In a floor robot the drive unit slides up and down on two of these and is pressed to the floor by a spring round each. Heights are from the base's deck.

- Base: a boss 9 mm high, Ø6 at its tip and widening by 1° a side downward, takes a 2.9 × 9.5 tapping screw (head Ø5.5 × 2.4) from above.
- Drive: a sleeve from 3 to 26.2 mm at rest, with a bore of Ø9.15 at the bottom and Ø9.56 at the top. On one of the two posts the bore is a slot, 0.5 mm longer toward the other post, so that their spacing can't jam the drive. The sleeve moves 2 mm down and 3 mm up, unlubricated.
- Spring: Ø10.4 inside, Ø11.8 outside. It stands on the sleeve and must be held 13.8 mm long at rest; it pushes with up to 2.3 N.
- The shell's underside is 41.6 mm up. A hand leaning there should be carried down to the base.
- Damp air; 200,000 a year.

Dry sliding against a plastic sleeve settles the material: acetal, which is slippery and takes up little water. It is injection moulded.

The shank tapers from Ø9.5 under the flange to Ø8.8 at the foot, 0.5° a side like the sleeve. The play is therefore 0.3 mm along the whole sleeve at rest (0.8 mm in the slot's long direction) and hardly changes over the travel. The taper is also the draft. The mould parts at the flange, so no seam crosses the sliding face.

The flange is Ø13 × 1.4 mm with its underside 40 mm up, which holds the spring at its 13.8 mm. The spring clears the shank by 0.9 mm on the diameter. The top ends 0.2 mm below the shell, so a leaning hand soon rests on it.

A socket in the foot fits over the boss and keeps the post upright. The screw goes down the hollow shank and clamps a 1.7 mm web.

The model, in CadQuery:

```python
"""Guide post. Acetal, screwed down on a boss of the base. The drive's sleeve slides on it, and its flange holds the spring.
Heights here are from the floor; the base's deck lies at z = 15."""

import math
import cadquery as cq

DRAFT = 1
WALL = 2.2
THIN = 1.7  # wall of the drive's mouldings
HEIGHT = 60
CEILING = HEIGHT - WALL
BAND_DEPTH = 1.2
BASE_Z = 12.5
FLOOR_T = 2.5
DECK = BASE_Z + FLOOR_T
PROP_GAP = 0.2
GUIDE_DRAFT = 0.5
POST_D, POST_FLANGE, POST_SEAT_Z, POST_PLAY = 8.8, (13, 1.4), 24, 0.2
POST_TOP = CEILING - BAND_DEPTH - PROP_GAP
BIG_SCREW = (2.9, 9.5, 5.5, 2.4)
BOSS_D = 6


def lean(height, draft=DRAFT):
    return abs(height) * math.tan(math.radians(draft))


def post_radius(z):
    return POST_D / 2 + lean(z - DECK, GUIDE_DRAFT)


foot, under, r = DECK + 0.2, POST_TOP - POST_FLANGE[1], POST_FLANGE[0] / 2
seat_top = POST_SEAT_Z + THIN
socket_r = (BOSS_D + POST_PLAY) / 2
head_r = (BIG_SCREW[2] + 0.6) / 2
bore_r = (BIG_SCREW[0] + 0.3) / 2

outside = [
    (post_radius(foot) - 0.1, foot),
    (post_radius(foot + 0.6), foot + 0.6),
    (post_radius(under), under),
    (r, under),
    (r - 0.1, POST_TOP),
]
inside = [
    (head_r + lean(POST_TOP - seat_top, GUIDE_DRAFT), POST_TOP),
    (head_r, seat_top),
    (bore_r, seat_top),
    (bore_r, POST_SEAT_Z),
    (socket_r, POST_SEAT_Z),
    (socket_r + lean(POST_SEAT_Z - foot), foot),
]

result = (
    cq.Workplane("XZ")
    .polyline(outside + inside)
    .close()
    .revolve(360, (0, 0, 0), (0, 1, 0))
)
```
